This gear takes the drive from a motor's pinion to the hollow input of a robot's forearm reducer, while cables pass through its middle.

Datum: the input's end face, z away from the reducer.
- Pinion: module 2, 28 teeth, 20° pressure angle, axis 100 mm away, teeth from z = −2 to 22.
- Input: a spigot of 56 mm, 3 mm long, and eight M5 threads on a 108 mm circle.
- Steadying bearing 65 × 85 × 10 from z = 27 to 37. Its inner ring is 71 mm across at the shoulder.
- The bearing is pressed on first; the screws must be reachable afterwards.
- A slowly turning sleeve of 50 mm runs through the middle.
- Housing: 176 mm bore, with a wall at z = 25.
- Torque 15 N·m, 37 at peak; up to 1,150 rpm in grease, reversing constantly.
- 300 a year.

Centres of 100 mm with a 28-tooth pinion leave 72 teeth, 148 mm over the tips. The face is 20 mm wide, 2 mm inside the pinion's at each end, so small errors along the axis don't matter.

At peak the teeth carry 37 / 0.072 = 510 N, which is little. Wear from constant reversing matters more, so the gear is 16MnCr5, turned, drilled, hobbed and case-hardened. The bore and bearing seat are ground after hardening, because they set how true it runs.

The 56 mm bore centres on the input's spigot and clears the sleeve by 3 mm. A 70 mm shoulder touches only the bearing's inner ring. The screw heads sit in 10 mm counterbores that begin at 49 mm radius, outside the bearing's 42.5, so a driver passes it. They are sunk 2 mm below the gear's face.

The part in build123d (millimetres):

```python
"""Roll centre gear. The datum, the input's end face, lies at z = 58 here; z points the same way."""

import math
from typing import NamedTuple
from build123d import *

ELBOW_RISE = 130
ROLL_FACE = 345
X, Y, Z = Vector(1, 0, 0), Vector(0, 1, 0), Vector(0, 0, 1)


def facing(way, x=0.0, y=0.0, z=0.0):
    """The plane through a point that looks along way."""
    return Plane((x, y, z), Y if abs(way.X) > 0.99 else X - way * way.X, way)


def polar(r, angle):
    return r * math.cos(math.radians(angle)), r * math.sin(math.radians(angle))


def ring(d, count, start=0.0):
    return [polar(d / 2, start + k * 360 / count) for k in range(count)]


def broken(profile):
    """The corners of a half section (r, z); a third number chamfers that corner."""
    out = []
    for before, p, after in zip(profile[-1:] + profile[:-1], profile, profile[1:] + profile[:1]):
        toward = lambda q: tuple(a + (b - a) * p[2] / math.dist(p[:2], q[:2]) for a, b in zip(p[:2], q[:2]))
        out += [toward(before), toward(after)] if len(p) > 2 else [tuple(p)]
    return out


def half_section(profile):
    return Face(Wire.make_polygon([(r, 0, z) for r, z in broken(profile)]))


def turned(profile, on=Plane.XY, angle=360):
    return Solid.revolve(half_section(profile), angle, Axis.Z).moved(on.location)


def slab(xs, ys, zs):
    return Solid.make_box(*(abs(b - a) for a, b in (xs, ys, zs)), Plane((min(xs), min(ys), min(zs))))


PITCHES = {3: 0.5, 4: 0.7, 5: 0.8, 6: 1, 8: 1.25, 10: 1.5, 12: 1.75, 16: 2}
TAP_DRILLS = {3: 2.5, 4: 3.3, 5: 4.2, 6: 5, 8: 6.8, 10: 8.5, 12: 10.2, 16: 14}
CLEARANCES = {3: 3.4, 4: 4.5, 5: 5.5, 6: 6.6, 8: 9, 10: 11, 12: 13.5, 16: 17.5}
COUNTERBORES = {3: 6.5, 4: 8, 5: 10, 6: 11, 8: 15, 10: 18, 12: 20, 16: 26}
DRILL_POINT, JIG_POINT = (math.tan(math.radians(90 - angle / 2)) for angle in (140, 118))


class Hole(NamedTuple):
    """Round cuts into a face. kind: drill, flat (counterbore), ream, jig ream (to the drill's point), tap, bore or line (fine-bored in line with another); over: how far the cut starts above the face."""
    kind: str
    on: Plane
    spots: list
    d: float
    depth: float
    over: float = 0.0
    lead: float = 0.0
    through: bool = False
    fine: float = 0.0

    @property
    def pitch(self):
        return self.fine or PITCHES[self.d]

    @property
    def drilled(self):
        """Size and depth of the hole under a tap or reamer."""
        if self.kind == "tap":
            return self.d - self.fine if self.fine else TAP_DRILLS[self.d], self.depth + (0 if self.through else 2 * self.pitch)
        return self.d - 0.2 * ("ream" in self.kind), self.depth + 1.5 * (self.kind == "ream" and not self.through)

    def solids(self):
        r, (core, deep) = self.d / 2, self.drilled
        steps = [(r + self.lead, self.over + 0.5), *([(r + self.lead, 0), (r, -self.lead)] if self.lead else []), (r, -self.depth)]
        if deep > self.depth:
            steps += [(core / 2, -self.depth), (core / 2, -deep)]
        point = 0 if self.kind in ("flat", "bore", "line") else core / 2 * (JIG_POINT if self.kind == "jig ream" else DRILL_POINT)
        one = turned([(0, steps[0][1]), *steps, (0, -deep - point)])
        return [one.moved(self.on.location * Pos(*p)) for p in self.spots]


def machine(cuts):
    for cut in cuts:
        add(cut.solids(), mode=Mode.SUBTRACT)


class Screws(NamedTuple):
    """Screws whose heads bear on a plane; grip is what they pass before their thread bites."""
    on: Plane
    spots: list
    m: int
    length: int
    grip: float
    head: str = "ISO4762"

    @property
    def name(self):
        return f"{self.head} M{self.m}x{self.length}"

    @property
    def points(self):
        return [self.on.from_local_coords(p) for p in self.spots]

    def places(self, frame=Pos()):
        return [frame * self.on.location * Pos(*p) for p in self.spots]

    def within(self, place):
        """The same screws, seen from a piece that stands at place."""
        return self._replace(on=Plane(place.inverse() * self.on.location))

    def clear(self, back=False):
        on = self.on.offset(-self.grip).reverse() if back else self.on
        spots = [tuple(on.to_local_coords(p))[:2] for p in self.points]
        return Hole("drill", on, spots, CLEARANCES[self.m], self.grip + 1, through=True)

    def sunk(self, over, d=None):
        return Hole("flat", self.on, self.spots, d or COUNTERBORES[self.m], 0, over)

    def tapped(self, through=0):
        return Hole("tap", self.on.offset(-self.grip), self.spots, self.m, through or self.length - self.grip + 2 * PITCHES[self.m], through=bool(through))


class Gears(NamedTuple):
    module: float
    pinion: int
    wheel: int

    @property
    def centres(self):
        return self.module * (self.pinion + self.wheel) / 2


SWING_GEARS, ROLL_GEARS = Gears(2.5, 28, 100), Gears(2, 28, 72)
BACKLASH = 0.1
WHEEL_4_CIRCLE = 108
AT_REDUCER_4 = facing(-X, ROLL_FACE, 0, ELBOW_RISE).location
AT_WHEEL_4 = AT_REDUCER_4 * Rot(0, 0, 180 / ROLL_GEARS.wheel)
WHEEL_4_SCREWS = Screws(Plane(AT_WHEEL_4).offset(71), ring(WHEEL_4_CIRCLE, 8), 5, 25, 13)


def tooth_outline(module, teeth, backlash=BACKLASH):
    """Involute teeth of 20 degrees, the first one on +x, with round roots."""
    pitch = module * teeth / 2
    base, tip, root = pitch * math.cos(math.radians(20)), pitch + module, pitch - 1.25 * module
    roll = lambda r: math.sqrt(max(r * r / base / base - 1, 0))
    involute = lambda r: math.degrees(roll(r) - math.atan(roll(r)))
    half = lambda r: math.degrees((math.pi * module / 2 - backlash) / 2 / pitch) + involute(pitch) - involute(r)
    low = max(base, root + 0.18 * module)
    flank = [low + (tip - low) * k / 4 for k in range(5)]
    edges = []
    for k in range(teeth):
        a, b = k * 360 / teeth, (k + 1) * 360 / teeth
        edges += [Edge.make_spline([polar(r, a - half(r)) for r in flank]), Edge.make_three_point_arc(polar(tip, a - half(tip)), polar(tip, a), polar(tip, a + half(tip))),
                  Edge.make_spline([polar(r, a + half(r)) for r in flank[::-1]]),
                  Edge.make_three_point_arc(polar(low, a + half(low)), polar(root, (a + b) / 2), polar(low, b - half(low)))]
    return Face(Wire(edges))


def tip_r(gears, teeth):
    return gears.module * (teeth / 2 + 1)


WHEEL_4_TEETH = (58, 78)
R1P, R1W, R4P, R4W = (tip_r(g, n) for g in (SWING_GEARS, ROLL_GEARS) for n in (g.pinion, g.wheel))
WHEEL_4 = [(28, 58, 0.5), (R4W, 58, 0.5), (R4W, 78, 0.5), (35, 78, 1), (35, 85), (32.51, 85), (32.51, 95, 1), (28, 95, 0.5)]
WHEEL_4_CUTS = [WHEEL_4_SCREWS.within(AT_WHEEL_4).sunk(8), WHEEL_4_SCREWS.within(AT_WHEEL_4).clear()]
profile = WHEEL_4
module = ROLL_GEARS.module
teeth = ROLL_GEARS.wheel
span = WHEEL_4_TEETH
cuts = WHEEL_4_CUTS
keyway = None

with BuildPart() as part:
    revolve(half_section(profile), Axis.Z)
    gaps = Face(Wire.make_circle(module * teeth / 2 + 9), [tooth_outline(module, teeth).outer_wire()])
    extrude(gaps.moved(Pos(0, 0, span[0])), span[1] - span[0], dir=Z, mode=Mode.SUBTRACT)
    if keyway:
        add(slab((0, keyway[1]), (-keyway[0] / 2, keyway[0] / 2), (-200, 200)), mode=Mode.SUBTRACT)
    machine(cuts)

result = part.part
```
